- Ties the front and rear legs on one side of a four-legged tower.
- Measured in the side view, at the rung's mid height, 635 mm above the deck: the legs' facing surfaces are 1,120 mm apart.
- The front leg leans 20.5 degrees rearward from upright, the rear leg 37 degrees forward. Both faces are 50 mm wide and square to the side view. Seen from the front, both legs lean 11 degrees inward.
- On one of the two rungs a small shelf with a 0.3 kg camera sits on top, 440 mm from the front end.
- Somebody will stand on it: allow 1 kN in the middle.
- Outdoors, permanently fixed.
- Needed: two a year.

Standing on the middle gives 1,000 N x 1.12 m / 4 = 280 N m if the ends are taken as free to turn. A 40 x 40 x 3 tube has about 4.9 cm³, which makes 57 MPa in mild steel. The welded ends lower that further.

The tube is 40 mm wide against legs of 50 mm, so at mid height 5 mm of leg face shows on each side for the fillet weld, and about 1 mm at the tightest corner. Square tube also offers the camera's shelf a flat seat, which round tube would not.

The ends are sawn at 20.5 and 37 degrees to lie flat on the leaning legs, with 1,120 mm between the cuts on the axis. Both legs' faces are square to the side view, so each end needs only one plain bevel. The piece is symmetrical about that view, and the same rung fits left and right.

CAD program (FreeCAD, mm):

```python
"""Mid side rung."""

import math

import FreeCAD as App
import Part
from FreeCAD import Vector

X = Vector(1, 0, 0)


def cos(a):
    return math.cos(math.radians(a))


def tan(a):
    return math.tan(math.radians(a))


def slope(rise, run):
    return math.degrees(math.atan(rise / run))


def box_tube(w, h, wall):
    return {"w": w, "h": h, "wall": wall, "r": wall + 1}


SQ, WALL = 50, 3
DECK_Z = 530
TOP_Z, TOP_XS, TOP_Y = 2050, (720, 955), 170
FOOT_XS = (172, 2060)
FOOT_Y = 465
FOOT_T = 6
LEG_Z0, LEG_Z1 = DECK_Z + FOOT_T, TOP_Z - SQ
RUNG_ZS, SIDE_TUBE = (840, 1165, 1480), box_tube(40, 40, WALL)


def rounded_bar(x0, length, w, h, r):
    """A solid bar along x with its long edges rounded."""
    bar = Part.makeBox(length, w, h, Vector(x0, -w / 2, -h / 2))
    return bar.makeFillet(r, [e for e in bar.Edges if e.BoundBox.XLength > length / 2])


def saw_off(section, length, start=0, end=0):
    """A length of stock along x; start and end are the bevels of its cuts."""
    over = 150
    wall, w, h, r = section["wall"], section["w"], section["h"], section["r"]
    outer = rounded_bar(-over, length + 2 * over, w, h, r)
    inner = rounded_bar(-over, length + 2 * over, w - 2 * wall, h - 2 * wall, r - wall)
    side_view = Part.makePolygon([
        Vector(-h * tan(start), -w, -h),
        Vector(length - h * tan(end), -w, -h),
        Vector(length + h * tan(end), -w, h),
        Vector(h * tan(start), -w, h),
        Vector(-h * tan(start), -w, -h),
    ])
    between_cuts = Part.Face(side_view).extrude(Vector(0, 2 * w, 0))
    return outer.cut(inner).common(between_cuts)


def leg_point(ladder, side, z):
    share = (z - LEG_Z0) / (LEG_Z1 - LEG_Z0)
    return Vector(FOOT_XS[ladder] + share * (TOP_XS[ladder] - FOOT_XS[ladder]), side * (FOOT_Y + share * (TOP_Y - FOOT_Y)), z)


LADDER_TILTS = [slope(top - foot, LEG_Z1 - LEG_Z0) for top, foot in zip(TOP_XS, FOOT_XS)]


def side_rung_end(ladder, side, z):
    return leg_point(ladder, side, z) + X * ((1 - 2 * ladder) * SQ / 2 / cos(LADDER_TILTS[ladder]))


def side_rung(z):
    return saw_off(SIDE_TUBE, side_rung_end(1, 1, z).x - side_rung_end(0, 1, z).x, LADDER_TILTS[0], LADDER_TILTS[1])


result = side_rung(RUNG_ZS[1])
Part.show(result)
```
